A robot's cable conduit has to be held at both ends of its loop past the shoulder. The same bracket serves both places, so 400 a year are needed. It stands on a milled pad with two M8 threads 48 mm apart; the point midway between them is the datum.

The conduit runs parallel to the pad, square to the line of the screws, with its axis 56 mm above it. It runs through a bought gland with an M50 x 1.5 thread 13 mm long. The gland's lock nut is 7 mm thick and 60 mm across flats, and bears on a plane 32 mm ahead of the datum. The gland itself, up to 69 mm across its corners, lies over the screws. Allow for 100 N along the conduit, reversing with every shoulder stroke. Indoor air, some splashes.

One bend gives both faces that are needed: a foot for the pad and an upright leg for the gland. I cut the blank by laser from 3 mm S235, bend it once and zinc plate it. The 13 mm thread then holds plate and nut with 3 mm to spare.

The leg is 72 mm wide and 92 mm high. That leaves 10.75 mm round the 50.5 mm hole at sides and top, and room for the nut's corners. The top corners have a 24 mm radius.

The 100 N acts 56 mm above the pad. Across the screw holes 54 mm of the foot's width is left: 5,600 N mm on 54 x 3² / 6 = 81 mm³ is 69 MPa, low enough for a load that reverses.

The foot is 48 mm long, with two 9 mm holes. The gland overhangs them, so the M8 screws are tightened before it goes in.

The model, in FreeCAD:

```python
"""Conduit bracket. The origin lies on the pad, 32 mm ahead of the datum, in the plane that the nut bears on; x points ahead and z up from the pad."""

import math

import FreeCAD as App
import Part
from FreeCAD import Vector

CLEAR = {3: 3.4, 5: 5.5, 6: 6.6, 8: 9, 10: 11, 12: 13.5, 16: 17.5, 20: 22}
BRACKET_T, BRACKET_W, BRACKET_FOOT, BRACKET_AXIS, GLAND_THREAD = 3, 72, 48, 56, 50
BRACKET_CORNER, GLAND_HOLE = 24, GLAND_THREAD + 0.5


def clamp_screws(x, y, z, sense=1):
    return [Vector(x - sense * 32, y + side * 24, z) for side in (-1, 1)]


BRACKET_H = BRACKET_AXIS + BRACKET_W / 2

t = BRACKET_T
y = -BRACKET_W / 2


def bend(radius):
    """An arc of the bend, from the foot up to the upright."""
    s = radius * math.sqrt(0.5)
    return Part.Arc(
        Vector(-2 * t, y, 2 * t - radius),
        Vector(-2 * t + s, y, 2 * t - s),
        Vector(-2 * t + radius, y, 2 * t),
    ).toShape()


upright = Part.makePolygon([
    Vector(0, y, 2 * t),
    Vector(0, y, BRACKET_H),
    Vector(-t, y, BRACKET_H),
    Vector(-t, y, 2 * t),
])
foot = Part.makePolygon([
    Vector(-2 * t, y, t),
    Vector(-BRACKET_FOOT, y, t),
    Vector(-BRACKET_FOOT, y, 0),
    Vector(-2 * t, y, 0),
])
outline = Part.Wire(upright.Edges + [bend(t)] + foot.Edges + [bend(2 * t)])
bracket = Part.Face(outline).extrude(Vector(0, BRACKET_W, 0))

corners = [
    e for e in bracket.Edges
    if abs(e.CenterOfMass.z - BRACKET_H) < 0.01 and abs(e.Length - t) < 0.01
]
bracket = bracket.makeFillet(BRACKET_CORNER, corners)

holes = [Part.makeCylinder(GLAND_HOLE / 2, t + 2, Vector(-t - 1, 0, BRACKET_AXIS), Vector(1, 0, 0))]
for at in clamp_screws(0, 0, 0):
    holes.append(Part.makeCylinder(CLEAR[8] / 2, t + 2, at - Vector(0, 0, 1)))

result = bracket.cut(holes)
Part.show(result)
```
